- Covers the right rear wheel of a toy stunt car; children will also pick the 660 g car up by it.
- Datum: x to the right from the mid-plane, y rearwards from the rear axle, z from the floor, in mm.
- Wheel: centre at z 46, radius 46 with its tyre, x 55 to 82.
- Body: flank at about x 38, with two slots 13 wide and 2.5 high from z 79.8. Inside, bosses face down at z 82 for 2.6 mm screws at x 30.5, y -18 and 12.
- Chassis: wall about 2 thick, outside at x 38, with an open-topped notch 11.4 wide at y -54 and its floor at z 48.6. The body closes it at z 52.
- The car rears up on its back wheels. Stay ahead of a line through (y 40.5, z 52), (34.7, 90.4) and (31.7, 109.4).
- No screws may show.
- 60,000 a year.

Three hidden points hold the fender, far enough apart for a child's grip. Two tabs, 12 mm wide and 2 thick, pass through the body's slots and are screwed up against its bosses from inside. At the front a tee drops into the chassis notch: its 17 mm head stands behind the 11.4 mm opening, and the body closes over it.

The shell is injection moulded ABS with 1.5 mm walls. Its arch has a radius of 48.5 mm, 2.5 mm clear of the tyre, and a raised lip 2.8 mm wide follows the edge. The back is cut off along the given line, so it stays off the floor when the car stands up.

A two-plate mould parts along the arch. The panel outlined on the flank lies across the pull, so it is only 0.12 mm deep and strips without a slide.

The part in CadQuery (millimetres):

```python
"""Right fender. Here x points to the car's left, so the part lies at negative x."""

import math
import cadquery as cq

THIN = 1.5
PIN_DRAFT = 0.6
FAR = 300
SIDES = (1, -1)
SEAM_W = 0.8
CLEAR_D = 2.9
REAR_R = 46
SPLIT_Z = 52  # the seam between chassis and body
STERN = ((40.5, SPLIT_Z), (34.7, 90.4))
FENDER = dict(breaks=(1, 4), rows=(
    ((38.4, -40, 22), (38.4, -67.5, 22), (50, -63.5, 22), (62, -59.5, 22), (73.5, -55.5, 22), (77, -48, 22), (77.6, -40, 22)),
    ((39.2, -30, 45), (39, -66.5, 58), (49, -62.5, 57), (61, -58.5, 57), (72.5, -54.5, 58), (76, -48, 55), (77.2, -30, 45)),
    ((39.2, -18, 45), (39.5, -56, 78), (53, -43, 81), (63, -44, 81), (72.6, -43.5, 82), (75.6, -38, 76), (77.2, -18, 45)),
    ((39.2, -9, 45), (39.8, -31, 90), (56, -21, 97), (68, -22, 96.4), (73.4, -22, 93.6), (75.4, -20, 88), (77.2, -9, 45)),
    ((39.2, 2, 45), (40, 3, 94.5), (57, 5, 104), (69, 5, 102), (73.6, 5, 98), (75.3, 5, 92), (77.2, 2, 45)),
    ((39.2, 12, 45), (39.8, 26, 90), (57, 29, 97), (68, 29, 95), (73.5, 27, 91), (75.4, 24, 86), (77.2, 12, 45)),
    ((39.2, 20, 45), (39.6, 44, 77), (57, 47, 80), (68, 46.5, 79), (73.6, 44, 77), (75.7, 40, 73), (77.2, 20, 45)),
    ((39.2, 28, 44), (39.2, 54, 50), (57, 56, 50.5), (68, 55.5, 50.4), (74.4, 53, 49.8), (77, 48, 48.6), (77.4, 28, 44))))
ARCH_R, FENDER_FOOT, FENDER_END, FLARE_W, FLARE_T = 48.5, 31, 80, 2.8, 0.5
FENDER_PANEL, PANEL_ETCH = ((-46, 57.6), (-54, 57.6), (-54.4, 40), (-53, 38.6), (-46, 38.6)), 0.12  # outlined so lightly that it strips from the mould
FENDER_INNER, FENDER_STEP = ((-47, FENDER_FOOT), (-31, FENDER_END)), 46  # the lower edge of its inner wall
TAB_X, TAB_YS, TAB_W, TAB_T = 30.5, (-18, 12), 12, 2  # the fender's screw tabs
TEE_Y, TEE_NECK, TEE_HEAD, TEE_XS, TEE_Z = -54, 11, 17, (32.4, 35.4), 48.8  # its front hooks into a notch of the chassis
TAB_TOP = SPLIT_Z - 0.1


def turned(radius, angle):
    return radius * math.cos(math.radians(angle)), radius * math.sin(math.radians(angle))


def beside(points, by):
    """The line that runs at a distance to the left of the given one."""
    points, out = [cq.Vector(*p) for p in points], []
    ways = [(b - a).normalized() for a, b in zip(points, points[1:])]
    for p, before, after in zip(points, (ways[0], *ways), (*ways, ways[-1])):
        middle = (before + after).normalized()
        reach = by / middle.dot(before)
        out.append((p.x - middle.y * reach, p.y + middle.x * reach))
    return out


def ribbon(line, width=SEAM_W):
    return (*beside(line, width / 2), *beside(line, -width / 2)[::-1])


def block(x, y, length, width, start, end, draft):
    """A rectangular block from start to end along z; it narrows on its way."""
    return cq.Workplane("XY", origin=(x, y, start)).rect(length, width).extrude(end - start, taper=draft)


def across(points, start=-FAR, end=FAR):
    """A side view (y, z), drawn along x."""
    return cq.Workplane("YZ").workplane(offset=start).polyline(points).close().extrude(end - start)


def under(line):
    """All that lies below a line of the side view."""
    return across(((-FAR, line[0][1]), *line, (FAR, line[-1][1]), (FAR, -FAR), (-FAR, -FAR)))


def inset(rings, wall):
    """The points of a loft's sections, each moved inwards until all faces that meet there lie one wall further in."""
    count, last = len(rings[0]), len(rings) - 1
    middles = [sum(ring, cq.Vector()) / count for ring in rings]
    fans = [sum(((a - m).cross(b - m) for a, b in zip(ring, ring[1:] + ring[:1])), cq.Vector()).normalized() for ring, m in zip(rings, middles)]
    hand = math.copysign(1, fans[0].dot(middles[1] - middles[0]))
    moved = []
    for i, ring in enumerate(rings):
        moved.append([])
        for j, p in enumerate(ring):
            normals = [(rings[i + a][j] - p).cross(ring[(j + b) % count] - p).normalized() * (a * b * hand) for a in SIDES if 0 <= i + a <= last for b in SIDES]
            normals += [fans[i] * (hand if i == 0 else -hand)] * (2 if i in (0, last) else 0)
            u, v, w = (sum((n * n.dot(axis) for n in normals), axis * 0.03) for axis in (cq.Vector(1, 0, 0), cq.Vector(0, 1, 0), cq.Vector(0, 0, 1)))
            push = sum(normals, cq.Vector()) * wall
            moved[-1].append(p + cq.Vector(push.dot(v.cross(w)), push.dot(w.cross(u)), push.dot(u.cross(v))) / u.dot(v.cross(w)))
    for i in (0, last):
        middle = sum(moved[i], cq.Vector()) / count
        moved[i] = [p - fans[i] * (p - middle).dot(fans[i]) for p in moved[i]]
    return moved


def skin(form, wall=0.0):
    """A solid lofted through the form's rows, one wall inside their surface.
    It is creased along the points, and across the rows named in "breaks"."""
    rings = inset([[cq.Vector(*p) for p in row] for row in form["rows"]], wall)
    sections = [cq.Wire.makePolygon(ring, close=True) for ring in rings]
    ends = (0, *form["breaks"], len(rings) - 1)
    # only the four-sided faces along the loft, without caps at the breaks
    faces = [face for a, b in zip(ends, ends[1:]) for face in cq.Solid.makeLoft(sections[a:b + 1]).Faces() if len(face.Edges()) == 4]
    caps = [cq.Face.makeFromWires(sections[0]), cq.Face.makeFromWires(sections[-1])]
    return cq.Workplane(obj=cq.Solid.makeSolid(cq.Shell.makeShell([*faces, *caps])))


def fender_edge():
    """The room under the fender: the wheel arch outside, and the lower edge of its inner wall."""
    rear, front = math.sqrt(ARCH_R**2 - (FENDER_END - REAR_R) ** 2), turned(ARCH_R, 176)
    return (
        cq.Workplane("YZ")
        .workplane(offset=FENDER_STEP)
        .moveTo(rear, FENDER_END)
        .threePointArc((0, REAR_R + ARCH_R), (front[0], REAR_R + front[1]))
        .lineTo(-ARCH_R - 1.5, FENDER_FOOT)
        .lineTo(-ARCH_R - 1.5, 0)
        .lineTo(rear, 0)
        .close()
        .extrude(FAR - FENDER_STEP)
        .union(under(FENDER_INNER))
        .union(block(35, TEE_Y + 4.5, 14, 26, 20, TEE_Z, 1))
    )


def make_left_fender():
    lip = [(turned(ARCH_R + FLARE_W, a)[0], REAR_R + turned(ARCH_R + FLARE_W, a)[1]) for a in range(30, 176, 11)]
    panel = across(ribbon(FENDER_PANEL), 70, 90)
    flare = (
        skin(FENDER, -FLARE_T)
        .intersect(across((*lip, (-ARCH_R - FLARE_W - 1.2, 28), (0, 28)), 70, 90))
        .cut(panel.cut(skin(FENDER, PANEL_ETCH - FLARE_T)))
    )
    fender = skin(FENDER).cut(panel.cut(skin(FENDER, PANEL_ETCH))).union(flare)
    for y in TAB_YS:
        fender = fender.union(block(34, y, 14, TAB_W, FENDER_END, FENDER_END + TAB_T, 2))
    holes = cq.Workplane("XY", origin=(0, 0, 70)).pushPoints([(TAB_X, y) for y in TAB_YS]).circle(CLEAR_D / 2).extrude(20)
    return (
        fender
        .union(block(37, TEE_Y, 6, TEE_NECK, TEE_Z, TAB_TOP, PIN_DRAFT))
        .union(block(sum(TEE_XS) / 2, TEE_Y, TEE_XS[1] - TEE_XS[0], TEE_HEAD, TEE_Z, TAB_TOP, PIN_DRAFT))
        .cut(skin(FENDER, THIN))
        .cut(fender_edge())
        .cut(holes)
        .cut(across((*STERN, (STERN[1][0] - 3, STERN[1][1] + 19), (70, 110), (70, SPLIT_Z))))
    )


left = make_left_fender()

result = left.mirror("YZ")
```
